The navigation laser of a driverless truck needs a base on top of its post. Measure from the laser's axis, with x forward. Below are four 12 mm sleeves at x ±58, y ±25, which take M6 screws from above and leave a 30 mm gap under the base. The laser, 1.9 kg, has a 96 mm square foot with M5 threads underneath at ±30, ±30; its cable comes up on the axis. A 128 mm square roof stands over it on four 8 mm rods at ±55, ±55, with M4 threads in their ends. A small forward-looking camera, 0.14 kg, sits at x 105, its two 4.5 mm holes at y ±22; its cable rises just behind it. Nothing may shade the camera. We build 150 a year, for indoor use.

Three units share this base, and all of them are light. What matters is that every hole sits in one flat piece, so laser, roof and camera keep their places to each other.

I cut it by laser from 6 mm S235. The main field is 150 × 128 mm: as wide as the roof, and long enough for the sleeves' screws to stand clear of the laser's foot. A tongue 68 mm wide runs 52 mm further forward and puts the camera ahead of the roof's edge.

The laser and the rods are screwed from below, where the 30 mm gap leaves room for the heads. They get plain holes of 5.5 and 4.5 mm. The camera is screwed from above into M4 threads, and 6 mm of plate gives those one and a half diameters.

The laser's cable has a 24 mm hole on the axis. The camera's cable has a 16 mm hole at x 71, sized for a rubber grommet.

The part in CadQuery (millimetres):

```python
"""Laser plate. The origin is on the laser's axis, at the plate's underside; x points backward here, so the camera is at x = -105."""

import cadquery as cq


def grid(xs, ys):
    return [(x, y) for x in xs for y in ys]


def both(v):
    return (-v, v)


CLEAR = {3: 3.4, 4: 4.5, 5: 5.5, 6: 6.6, 8: 9, 10: 11, 12: 13.5, 16: 17.5, 20: 22}
POST = (150, 100)
LASER_PLATE_T = 6
LASER_SPACERS, LASER_SCREWS, ROOF_RODS = grid(both(58), both(25)), grid(both(30), both(30)), grid(both(55), both(55))
ROOF = 128
TOP_CAMERA_X, TOP_CAMERA_SCREWS = -105, both(22)


def field(x0, x1, y0, y1, r):
    return (
        cq.Workplane("XY")
        .center((x0 + x1) / 2, (y0 + y1) / 2)
        .rect(x1 - x0, y1 - y0)
        .extrude(LASER_PLATE_T)
        .edges("|Z")
        .fillet(r)
    )


plate = field(-POST[0] / 2, POST[0] / 2, -ROOF / 2, ROOF / 2, 10).union(field(TOP_CAMERA_X - 22, 0, -34, 34, 10))

result = (
    plate.faces(">Z")
    .workplane(origin=(0, 0, 0))
    .pushPoints(LASER_SPACERS)
    .hole(CLEAR[6])
    .pushPoints(LASER_SCREWS)
    .hole(CLEAR[5])
    .pushPoints(ROOF_RODS)
    .hole(CLEAR[4])
    .pushPoints(grid((TOP_CAMERA_X,), TOP_CAMERA_SCREWS))
    .hole(4)
    .pushPoints([(0, 0)])
    .hole(24)
    .pushPoints([(TOP_CAMERA_X + 34, 0)])
    .hole(16)
)
```
